- Glowing ring round each ear of a robot's head; 400 a year.
- Datum: outer face of the ear's base plate, on the ear's axis; outward is positive, in mm.
- Base plate: a disc 122 across, to which this part is bonded.
- Light board: a flat ring, 88 inside and 112 outside, 1.6 thick, with blue LEDs facing outwards. It must be covered, and the LEDs should not show as separate points.
- Ear cap: 81.4 across, in the middle. It lifts off by hand, and its side wall rises to 13. The ring should not stand above that.
- Touched by hands, indoors, no other load.

The ring must pass light evenly and hide a circuit board, so it is a thin-walled channel printed in translucent blue resin. Printing makes the rounded section in one piece.

The outside runs from radius 62 at the base in one arc to radius 53 at the top, 11 mm high. That is 2 mm below the top of the cap's side wall, which leaves the cap's edge free for the fingers.

The bore is 82, which gives the cap 0.3 mm all round. Inner wall and top are 1.5 mm thick. The channel is 9.5 deep, so the LEDs sit well below the top and their light spreads before it reaches it.

Inside, the channel runs from radius 42.5 to 59.5 at the base, with room round the board on both sides. The outer wall widens to a 2.5 mm foot. The base plate ends at radius 61, so 1.5 mm of this foot is land for the bond, and the outer 1 mm overhangs the plate's edge. With the 1.5 mm foot of the inner wall, the bond has about 960 mm², which is ample for a part that is only touched.

CAD program (OpenSCAD, mm):

```openscad
// Ear ring.

$fn = 192;

ear_ring = [[62, 0], [60, 6], [53, 11], [41, 11]];  // radius, height

foot = ear_ring[0].x;
side = ear_ring[1].x;
side_h = ear_ring[1].y;
top = ear_ring[2].x;
top_h = ear_ring[2].y;
bore = ear_ring[3].x;
wall = 1.5;
arc_steps = 24;

// Centre of the circle through three points
function arc_centre(a, b, c) =
    let (u = b - a, v = c - a, d = 2 * (u.x * v.y - u.y * v.x))
    a + [v.y * (u * u) - u.y * (v * v), u.x * (v * v) - v.x * (u * u)] / d;

// Points of the arc from a through b to c
function arc(a, b, c) =
    let (
        m = arc_centre(a, b, c),
        r = norm(a - m),
        start = atan2(a.y - m.y, a.x - m.x),
        end = atan2(c.y - m.y, c.x - m.x)
    )
    [
        a,
        for (i = [1 : arc_steps - 1])
            let (t = start + (end - start) * i / arc_steps)
            m + r * [cos(t), sin(t)],
        c
    ];

module profile() {
    polygon(concat(
        arc(ear_ring[0], ear_ring[1], ear_ring[2]),
        [
            [bore, top_h],
            [bore, 0],
            [bore + wall, 0],
            [bore + wall, top_h - wall]
        ],
        arc([top - 0.5, top_h - wall], [side - wall, side_h - 1], [foot - 2.5, 0])
    ));
}

rotate_extrude()
    profile();
```
